A robot's wrist gearbox has a slot in its aluminium floor. At assembly, three 4 mm oil pipes are threaded in through it. Afterwards it has to be shut, so that gear grease stays in and paint mist stays out.

The slot is 5.2 mm wide. Seen from the side, with x forward and z up from the crossing of the gear axes, the space to fill has corners at (34, −60), (47.5, −60), (60.5, −47), (51.4, −38) and (34, −38). The neck's housing closes it at x = 34, up to z = −48. A flat cover lies on the slanted edge between the third and fourth corners. The nearest gear teeth turn 8.5 mm from the corner at (34, −38), above it and to the rear, and nothing may touch them.

There is no pressure. The part has to come out again, undamaged or cheap to replace, whenever a pipe is changed. One goes into each of 20 machines a year.

A plug that grips by its own squeeze needs no screws and comes out with a hook. It is laser-cut from 6 mm NBR sheet, so 20 a year need no mould. NBR stands up to grease. Paint solvent will age its outer edge, but a new one costs little.

In the 5.2 mm slot the 6 mm sheet is squeezed by 0.8 mm, about 13%. That seals both flanks and holds the piece in place.

The outline follows the five given corners. As cut, the outer edges lie flush with the gearbox, and the top stops at z = −38, in line with the wall round the gears. Rubber keeps its volume, though: the squeeze pushes 457 mm² × 0.8 / 5.2 = 70 mm² of the outline out along some 60 mm of free edge, so once fitted these edges bulge by a little over 1 mm. About 7 mm is left to the gears. The neck's housing backs the lower half of the rear edge, and the cover backs the slanted edge, so the bung cannot creep toward the gears.

The model, in build123d:

```python
"""Slot bung. Shuts the pipes' slot, and keeps the gears' grease in."""

import math
from build123d import *

BUNG_T = 6
WRIST_FOOT = -60
MITRE = 9.5
MITRE_SPAN = (-57, 76)
GEAR_ROOM = 76
NECK_PILOT = 68
X, Y, Z = Vector(1, 0, 0), Vector(0, 1, 0), Vector(0, 0, 1)
IN_MITRE = Rot(0, 45, 0)


def closed(runs):
    """A face from runs of (start, middle, end) arcs and single corners, joined by straight lines."""
    with BuildSketch() as face:
        with BuildLine():
            for run, after in zip(runs, runs[1:] + runs[:1]):
                if len(run) == 3:
                    ThreePointArc(*run)
                if (run[-1] - after[0]).length > 1e-4:
                    Line(run[-1], after[0])
        make_face()
    return face.sketch


def outline(*corners):
    """A polygon of corners (u, v) or (u, v, radius)."""
    points, runs = [Vector(*c[:2]) for c in corners], []
    for k, corner in enumerate(corners):
        p = points[k]
        if len(corner) == 2:
            runs.append([p])
            continue
        a, b = (points[k - 1] - p).normalized(), (points[(k + 1) % len(points)] - p).normalized()
        half, r = math.acos(a.dot(b)) / 2, corner[2]
        runs.append([p + a * (r / math.tan(half)), p + (a + b).normalized() * (r / math.sin(half) - r), p + b * (r / math.tan(half))])
    return closed(runs)


def slab(sketch, axis, start, end, mode=Mode.ADD):
    """Extrudes a sketch between two stations: drawn in (y, z) along X, (x, z) along Y, (x, y) along Z."""
    plane, way = {"X": (Plane.YZ, X), "Y": (Plane.XZ, Y), "Z": (Plane.XY, Z)}[axis]
    extrude(Pos(way * start) * plane.location * sketch, amount=end - start, dir=way, mode=mode)


def moved(frame, points):
    return [(frame * Pos(p)).position for p in points]


MITRE_ENDS = moved(IN_MITRE, [(x, 0, MITRE) for x in MITRE_SPAN])

toe, rear, top = MITRE_ENDS[1], NECK_PILOT / 2, -GEAR_ROOM / 2
with BuildPart() as bung:
    slab(outline((rear, WRIST_FOOT), (toe.X - toe.Z + WRIST_FOOT, WRIST_FOOT), (toe.X, toe.Z), (toe.X + toe.Z - top, top), (rear, top)), "Y", -BUNG_T / 2, BUNG_T / 2)

result = bung.part
```
